Each driven wheel of an 80 kg cart hangs under the floor plate on one block that holds its fixed axle. Take the axle's centre as origin.

- Floor plate: underside 85 mm above; holes for M8 screws 40 mm apart along the direction of travel. The screws reach 14 mm below the plate.
- Axle: 14 mm, with a flat 6 mm below its centre, 27 mm long from a 20 mm shoulder. The wheel's side is 4 mm beyond that shoulder and its middle 26 mm. The motor's lead leaves the axle's free end.
- Wheel: 140 mm diameter.

It carries 196 N, and up to 137 N sideways at the floor in a turn. The motor twists the axle with up to 12 N m. The wheel must come off for service. Wet floors. Quantity: 20 a year.

The axle must neither turn nor tilt, and still come out for service. A solid block does that with few pieces: 6061, milled to outline with the axle's bore, 25 mm thick. The axle then sticks out 2 mm, and its lead stays free.

From the side the block tapers from 60 mm at the floor plate to a 40 mm round about the reamed 14 mm bore.

Two M6 set screws from below press on the axle's flat. Their 4 mm points act 2 mm off centre, so 12 N m asks 12 / 0.002 = 6 kN, or 3 kN each, which an M6 set screw can give. About 11 mm of each sits in thread.

The hardest case for the top is a turn: 137 N × 155 mm + 196 N × 26 mm = 26 N m of tilt about the block's edge on the wheel's side. The M8 screws sit 12.5 mm from that edge, so each pulls about 1.1 kN. Their threads are 17 mm deep.

CAD program (CadQuery, mm):

```python
"""Wheel block. Hangs under the floor plate; the axle runs along z."""

import math
import cadquery as cq

DECK, LOW_DECK, SKIRT = 650, 505, 123  # heights above the floor
PANEL = 2
PROFILE = 30
INSET = PANEL + PROFILE / 2  # from a panel's outer face to the middle of the profile behind it
RAIL_Z = {"top": DECK - INSET, "low": LOW_DECK - INSET, "bottom": SKIRT + INSET, "arm": 556}
FLOOR_Z = RAIL_Z["bottom"] + PROFILE / 2
WHEEL_D = 140
AXLE = 14
WHEEL_BLOCK = 25
WHEEL_BLOCK_WIDE = 60
WHEEL_BLOCK_SCREWS = 40
PITCH = {2: 0.4, 2.5: 0.45, 3: 0.5, 4: 0.7, 5: 0.8, 6: 1, 8: 1.25}
TAP_DRILL = {2: 1.6, 2.5: 2.05, 3: 2.5, 4: 3.3, 5: 4.2, 6: 5, 8: 6.8}
POINT = 0.3


def polar(r, angle):
    return r * math.cos(math.radians(angle)), r * math.sin(math.radians(angle))


def tapped(m, depth, y):
    """The cutter for a blind tapped hole that goes down along -y from the given height."""
    d = TAP_DRILL[m]
    drilled = depth + 2 * PITCH[m]
    return (
        cq.Workplane("XY")
        .polyline([
            (0, y),
            (m / 2, y),
            (m / 2, y - depth),
            (d / 2, y - depth),
            (d / 2, y - drilled),
            (0, y - drilled - POINT * d),
        ])
        .close()
        .revolve(360, (0, 0), (0, 1))
    )


AXLE_SCREWS = (-6, 6)

top = FLOOR_Z - WHEEL_D / 2
half = WHEEL_BLOCK_WIDE / 2

# where the flank from the top corner touches the round end
x, y = polar(20, math.degrees(math.atan2(top, half) - math.acos(20 / math.hypot(half, top))))

part = (
    cq.Workplane("XY")
    .moveTo(x, y)
    .lineTo(half, top)
    .lineTo(-half, top)
    .lineTo(-x, y)
    .threePointArc((0, -20), (x, y))
    .close()
    .extrude(WHEEL_BLOCK / 2, both=True)
    .faces(">Z")
    .workplane(origin=(0, 0, 0))
    .hole(AXLE)
)

# M8 screws from the floor plate
screw = tapped(8, 17, top)
for k in (-1, 1):
    part = part.cut(screw.translate((k * WHEEL_BLOCK_SCREWS / 2, 0, 0)))

# M6 screws that hold the axle, from the round end into the axle's hole
axle_screws = (
    cq.Workplane("XZ")
    .pushPoints([(0, z) for z in AXLE_SCREWS])
    .circle(6 / 2)
    .extrude(20 + 0.5)
)

result = part.cut(axle_screws)
```
